Two metal hubs, one on a motor and one on a ball screw, turn together through this floating piece. Their axes may be 0.3 mm apart, so it slides on both at every turn, without grease, at up to 1,200 rpm.

Take z = 0 midway between the hubs. Each has a round pocket, 18 mm across, with its floor at z = ±2.7. Across each floor stands a tenon 2.96 wide, 14.8 long and 2.2 high, its top edges bevelled 0.3 mm. The two tenons are at right angles, and an 8 mm shaft bore splits each in the middle. A shaft's end may reach through.

Lifting takes 0.23 N m; a stalled motor gives 1.1 N m. Allow 0.4 mm of sideways room and 0.4 mm of total end float. Lost motion at each tenon: 0.06 mm at most. We build 1,000 a year and sell it as a spare too.

Running dry on metal tenons points to acetal: it slides well and is cheap to replace. A thousand a year don't pay for a mould, so it is turned from rod and slotted.

The room given sets the outside: 17.2 mm across leaves 0.4 mm all round, and 5 mm thick leaves 0.4 mm of float. Each face has one slot, 3 mm wide for 0.04 mm of play, and 2.3 mm deep, so the 2.2 mm tenon never bottoms. The slots are at right angles, so the disc fits either way round.

The 8.8 mm bore clears a shaft that is 0.4 mm off. It also removes the middle, where the slots would cross and leave only 0.4 mm; elsewhere 2.7 mm stays behind each slot.

Each tenon bears on two flanks of about 3.1 x 1.5 mm, 5.7 mm from the axis. Stalled, that is 96 N and 21 MPa, against a yield near 65 MPa. Lifting gives 4.3 MPa.

The model, in CadQuery:

```python
"""Coupling disc. Alike from both faces; it runs dry on the tenons.

Here z = 0 lies on one face of the disc; the middle between the hubs is at z = 2.5.
"""

import cadquery as cq

DRIVE_D = 8
COUPLING_D = 20
DISC_D, DISC_T = 17.2, 5
DISC_SLOT_W, DISC_SLOT_DEPTH = 3, 2.3  # one slot in each face, at right angles
DISC_SHIFT = 0.4
DISC_BORE = DRIVE_D + 2 * DISC_SHIFT

disc = (
    cq.Workplane("XY")
    .circle(DISC_D / 2)
    .circle(DISC_BORE / 2)
    .extrude(DISC_T)
)
disc = disc.cut(
    cq.Workplane("XY").rect(COUPLING_D, DISC_SLOT_W).extrude(DISC_SLOT_DEPTH)
)
disc = disc.cut(
    cq.Workplane("XY")
    .workplane(offset=DISC_T)
    .rect(DISC_SLOT_W, COUPLING_D)
    .extrude(-DISC_SLOT_DEPTH)
)

result = disc
```
